Close the underside of a breaker's mechanism, so that no finger gets in from below. Count x forward from the inside of the case's rear wall, y from the centre line.

The case is 504 wide inside, give or take a little at each bend. The cover's front wall stands at x 171.5. At both sides your part lies between a leg and a sill, with M6 screws at x 20.5 and 85, y ±246.

These pass through it:

- three pairs of moving links, at y 0 and ±185. Each link is 4 thick, its middle 7.3 from the pair's centre, and its edges sweep x 47 to 80;
- an interlock rod, 10 across, at x 118, y -46. A coil spring round it, 12 inside and 14 outside, pushes up on your part's underside with 10 to 12 N;
- two cables in 16 mm grommets, at x 121 and 150, y 168.

A 90 g counter stands on it, on M4 screws at x 128 and 153, y 110. A cable tie mount snaps into a 5 mm hole at x 93, y 134. 1,500 a year.

Apart from the clamped joint at its sides, this part bears only a small counter and the interlock rod's spring, 12 N at most, so a flat sheet is enough. I cut it by laser from 3 mm galvanised steel, with no bends and no paint.

The links decide the openings. One opening for a pair would have to be over 20 wide, and a finger would pass. So each link gets its own slot, 7 wide, which leaves 1.5 on either side of it. The slots are 56 long and clear the links' sweep by 10 or more at both ends.

The sheet is 503 wide. That leaves 0.5 on each side, so it still drops in when the case's bends come out a little narrow. At the rear the gap is 0.3. At the front the sheet ends 5.5 short of the cover, again too little for a finger.

The interlock rod has a 10.5 hole, in which it slides freely. Its spring is 12 inside, so it bears on the sheet round the hole. The other holes fit the screws, grommets and tie mount.

CAD program (CadQuery, mm):

```python
"""Floor. Shuts case and cover from below.

x = 0 lies 147 behind the inside of the case's rear wall; z = 0 is the sheet's underside.
"""

from math import cos, radians, sin, sqrt
import cadquery as cq


def polar(radius, angle, about=(0, 0)):
    return about[0] + radius * cos(radians(angle)), about[1] + radius * sin(radians(angle))


CLEAR = {3: 3.4, 4: 4.5, 5: 5.5, 6: 6.6, 8: 9, 10: 11, 12: 13.5}  # ISO 273, medium
SHEET = 3
TRUCK_FRONT = 313
GUIDE_Y = 46
FEELER_X = 265
FEELER_D = 10
CASE_BACK = 144
CASE_HALF = 255
CASE_INSIDE = CASE_BACK + SHEET
FLOOR_PLAY = 0.5  # a side, for the scatter of the case's bends
SILL_BOLT_X, SILL_BOLT_Y = (167.5, 232), 246
POLE_PITCH = 185
POLE_Y = (-POLE_PITCH, 0, POLE_PITCH)
MAIN = (200, 215)
LEVER_T = 10
CRANK = 35.5
CRANK_ANGLE = -48
LINK = 100
LINK_T = 4
LINK_PLAY = 0.3
CRANK_PIN = polar(CRANK, CRANK_ANGLE, MAIN)
LINK_PIN = (MAIN[0], CRANK_PIN[1] - sqrt(LINK**2 - (CRANK_PIN[0] - MAIN[0]) ** 2))
LINK_HALF = LEVER_T / 2 + LINK_PLAY + LINK_T
COUNTER = (248, 110)
COUNTER_SCREW_X = (275, 300)
GROMMET_D = 16
TRUNK_X, FLOOR_CABLE_Y = 297, 168
FLOOR_CABLE = (TRUNK_X, FLOOR_CABLE_Y)
EARTH_CABLE = (268, FLOOR_CABLE_Y)
MOUNT_HOLE = 5
FLOOR_MOUNT = (240, 134)


def both(half):
    return -half, half


rear, half = CASE_INSIDE + 0.3, CASE_HALF - SHEET - FLOOR_PLAY
floor = (
    cq.Workplane("XY")
    .moveTo((rear + TRUCK_FRONT) / 2, 0)
    .rect(TRUCK_FRONT - rear, 2 * half)
    .extrude(SHEET)
    .edges("|Z")
    .fillet(4)
)

link_slots = [((CRANK_PIN[0] + LINK_PIN[0]) / 2, y + v) for y in POLE_Y for v in both(LINK_HALF - LINK_T / 2)]
floor = floor.pushPoints(link_slots).slot2D(56, LINK_T + 3).cutThruAll()  # for the links, too narrow for a finger

for d, points in (
    (CLEAR[6], [(x, y) for x in SILL_BOLT_X for y in both(SILL_BOLT_Y)]),
    (CLEAR[4], [(x, COUNTER[1]) for x in COUNTER_SCREW_X]),
    (FEELER_D + 0.5, [(FEELER_X, -GUIDE_Y)]),
    (GROMMET_D, [FLOOR_CABLE, EARTH_CABLE]),
    (MOUNT_HOLE, [FLOOR_MOUNT]),
):
    floor = floor.pushPoints(points).circle(d / 2).cutThruAll()

result = floor
```
